Suspension arms on a tracked robot need something to stop against, up and down. Each arm has a polyurethane bush with a 28 mm bore, 57.9 mm from its pivot, and your pin passes through it. The arm should swing about 8° in all before the bush touches.

All distances run outward from the hull's outer face. The hull wall is 5 mm thick, with a 16.2 mm hole, and can be reached from inside. The side plate's inner face is at 140 mm; the plate is 6 mm thick and has a hole for an M8 screw. The bush is 36 mm wide with its middle at 86 mm.

When the robot drops onto one wheel, the bush presses on the pin with 6 kN. The pin also helps to hold the side plate. Wet and muddy. Six per robot, 360 a year.

Swing and strength both point to 20 mm. In a 28 mm bore that leaves 4 mm each way, and 2 × atan(4 / 57.7) = 7.9°. A 22 mm pin would allow only 5.9°.

As a beam held at both ends, the pin sees 6,000 × 86 × 54 / 140 = 199 N m, which is 253 MPa. That is above the yield of mild steel, so it is 42CrMo4. It comes as bright bar, and the 20 mm outside stays as drawn.

A spigot of 15.96 mm is turned on the inner end and stands in the hull's hole, so the wall carries the side load and not the screw. It is 4 mm long, 1 mm less than the wall, so an M10 bolt and washer from inside clamp the wall against the pin's shoulder. The outer end is square at 140 mm and tapped M8 for the side plate. Zinc plating protects it.

CAD program (build123d, mm):

```python
"""Stop pin. z from the hull's side, in which its spigot stands."""

from math import acos, radians, sin, tan
from build123d import *

SUBTRACT = Mode.SUBTRACT
PITCH = {3: 0.5, 4: 0.7, 5: 0.8, 6: 1, 8: 1.25, 10: 1.5, 12: 1.75}  # ISO 261, coarse
LEAD_IN = 0.5
SLIP = 0.04
HULL_HALF = 225
WALL = 5
STOP_PIN_D = 20
PIVOT_END = 16
PLATE_X = 365
FRAME_W = PLATE_X - HULL_HALF
BAR_THREAD = 18


def frame(origin=(0, 0, 0), z=(0, 0, 1), x=None):
    return Location(Plane(origin, x_dir=x, z_dir=z))


def outline(*corners):
    """A face through corners (u, v) or (u, v, radius)."""
    ends = []
    for k, corner in enumerate(corners):
        here, radius = Vector(*corner[:2]), corner[2] if len(corner) > 2 else 0
        if not radius:
            ends.append((here, None, here))
            continue
        back, on = ((Vector(*corners[(k + step) % len(corners)][:2]) - here).normalized() for step in (-1, 1))
        half = acos(back.dot(on)) / 2
        ends.append((here + back * (radius / tan(half)), here + (back + on).normalized() * (radius / sin(half) - radius), here + on * (radius / tan(half))))
    edges = []
    for (start, middle, end), following in zip(ends, ends[1:] + ends[:1]):
        if middle is not None:
            edges.append(Edge.make_three_point_arc(start, middle, end))
        if (following[0] - end).length > 1e-6:
            edges.append(Edge.make_line(end, following[0]))
    face = Face(Wire(edges))
    return face if face.normal_at().Z > 0 else -face


def half_section(*corners):
    """Half the section of a round piece, in XZ, through corners (r, z) or (r, z, chamfer)."""
    points = []
    for k, corner in enumerate(corners):
        here = Vector(*corner[:2])
        neighbours = [Vector(*corners[(k + step) % len(corners)][:2]) for step in (-1, 1)]
        points += [here + (n - here).normalized() * corner[2] for n in neighbours] if len(corner) > 2 else [here]
    return Plane.XZ * outline(*[(p.X, p.Y) for p in points])


def drilled(d, depth, thread=None):
    """The room of a blind hole under z = 0; with thread, a tapped one, drilled 2.5 pitches deeper."""
    core, deep = (d - thread, depth + 2.5 * thread) if thread else (d, depth)
    step = [(d / 2, -depth), (core / 2, -depth)] if thread else []
    return Solid.revolve(half_section((0, 0), (d / 2, 0), *step, (core / 2, -deep), (0, -deep - core / 2 / tan(radians(70)))), 360, Axis.Z)


def tap_blind(d, depth, *places):
    with Locations(*places):
        add(drilled(d, depth, PITCH[d]), mode=SUBTRACT)


spigot = (PIVOT_END - SLIP) / 2
with BuildPart() as part:
    revolve(half_section((0, 1 - WALL), (spigot, 1 - WALL, LEAD_IN), (spigot, 0), (STOP_PIN_D / 2, 0), (STOP_PIN_D / 2, FRAME_W, LEAD_IN), (0, FRAME_W)), Axis.Z)
    tap_blind(10, 20, frame((0, 0, 1 - WALL), (0, 0, -1)))
    tap_blind(8, BAR_THREAD, Pos(0, 0, FRAME_W))

result = part.part
```
